Guard for the pump outlet on top of a pool cleaning robot.

Requirements, with heights from the seat in the deck:
- It drops into a round recess of 76.4 mm, above a duct of about 62 mm bore. The surface around it is about 7 mm above the seat, falling to 3 or 4 mm at the front.
- Two 2.9 mm screws hold it, 34.5 mm either side of the centre. Their heads (5.5 mm wide, 2.4 high) must not stand out.
- The impeller's fixing screw turns 5.9 mm below the seat, and its blades from 9.2 mm below. A 12 mm test finger must not get in.
- 17 m³/h of water leaves through it, and the jet presses the robot to the wall, so it should block little and let the flow go straight up.
- Chlorinated water, full sun, visible surface.
- 20,000 a year.

The guard needs gaps under 12 mm and as much open area as possible. Three thin rings and twelve spokes of 1.6 mm divide the bore. The widest radial gap is 9 mm, so the test finger stays out. Only its tapered tip enters, and that is caught between the outer ring's top, 5.5 mm above the seat, and the rim's inner edge, 2.5 mm above it. These lie √(9.4² + 3²) = 9.9 mm apart, and the finger is that wide about 11.5 mm from its end. Halfway between them is 4 mm above the seat, so the tip gets at most 11.5 − 4 = 7.5 mm below it, and the blades turn from 9.2 mm.

About 2,150 of the bore's 3,020 mm² stay open. The water leaves at 0.00472 / 0.00215 = 2.2 m/s, straight up between upright bars.

It is moulded in ASA, which keeps its colour in the sun. All but the rim's groove draws upward from a parting at the underside; the rings have 2° of draft. A solid rim would be up to 5.6 mm thick, beside spokes of 1.6 mm, and would sink where it is seen. So a groove 4.5 mm deep cores it from below. It leaves walls of about 2 mm, nowhere over 3 mm, and stops 5 mm to either side of the two screws' centres, so that the floor under their heads stays whole.

The rim is 76 mm across and 7 mm high, so it ends about level with the deck at the sides and rear, and nearly 4 mm proud at the front. At the two screws it is cut down to a 2.5 mm floor. The heads then end at 4.9 mm, below the rim. The spokes stop at 5 mm and so lie a little sunk.

The part in FreeCAD (millimetres):

```python
"""Grille. It guards the pump's outlet."""

import math
import FreeCAD as App
import Part
from FreeCAD import Vector

DRAFT = 0.6  # degrees, on moulded walls that are given no other
SMALL_CLEAR = 3.2
GRILLE_D, DUCT_D, GRILLE_Z = 76, 62, 245
GRILLE_SEAT = 238
GRILLE_SCREWS = [(0, 34.5), (0, -34.5)]
ORIGIN, UP = Vector(0, 0, 0), Vector(0, 0, 1)


def rect(u0, u1, v0, v1, z, inset=0):
    """A closed rectangular wire at height z, moved inward by inset."""
    u0, u1, v0, v1 = u0 + inset, u1 - inset, v0 + inset, v1 - inset
    corners = [Vector(u0, v0, z), Vector(u1, v0, z), Vector(u1, v1, z), Vector(u0, v1, z)]
    return Part.makePolygon(corners + corners[:1])


def prism(u0, u1, v0, v1, h0, h1, draft=DRAFT):
    """The rectangle carried from height h0 to h1, narrowing by the draft as it goes."""
    inset = (h1 - h0) * math.tan(math.radians(draft))
    return Part.makeLoft([rect(u0, u1, v0, v1, h0), rect(u0, u1, v0, v1, h1, inset)], True, True)


def turned(corners):
    """A section (radius, z) revolved about Z."""
    points = [Vector(0, r, z) for r, z in corners]
    return Part.Face(Part.makePolygon(points + points[:1])).revolve(ORIGIN, UP, 360)


def ring(d_out, d_in, h, draft=DRAFT):
    """A round wall that thins by the draft on both sides from the ground to h."""
    taper = h * math.tan(math.radians(draft))
    outer = Part.makeCone(d_out / 2, d_out / 2 - taper, h)
    return outer.cut(Part.makeCone(d_in / 2, d_in / 2 + taper, h))


def polar(shape, count, start=0):
    """Copies of a shape spread evenly about Z."""
    return [shape.rotated(ORIGIN, UP, start + k * 360 / count) for k in range(count)]


height, bore, edge = GRILLE_Z - GRILLE_SEAT, DUCT_D / 2, GRILLE_D / 2

rim = turned([(bore, 0), (edge, 0), (edge - 0.25, height), (edge - 3.2, height), (bore + 0.2, 2.5)])
rim = rim.makeFillet(1, [e for e in rim.Edges if e.CenterOfMass.z > height - 0.01])

rings = [ring(44, 40.2, height - 1.5, 2), ring(23, 19.2, height - 1, 2), ring(8, 3, height - 1, 2)]
spokes = polar(prism(3, bore + 3, -0.8, 0.8, 0, height - 2), 12, 15)
grille = rim.multiFuse(rings + spokes).removeSplitter()

# it cores the rim from below, and stops short of the screws
groove = turned([(bore + 2, 0), (edge - 2, 0), (edge - 2.2, 4.5), (edge - 2.7, 4.5), (bore + 2.1, 1.6)])
groove = groove.common(prism(5, edge, -edge, edge, 0, height))
for cutter in polar(groove, 2):
    grille = grille.cut(cutter)

for cutter in polar(prism(bore - 2, edge + 2, -3, 3, 2.5, height, -DRAFT), 2, 90):
    grille = grille.cut(cutter)

for x, y in GRILLE_SCREWS:
    grille = grille.cut(Part.makeCylinder(SMALL_CLEAR / 2, height, Vector(x, y, 0)))

result = grille.removeSplitter()
Part.show(result)
```
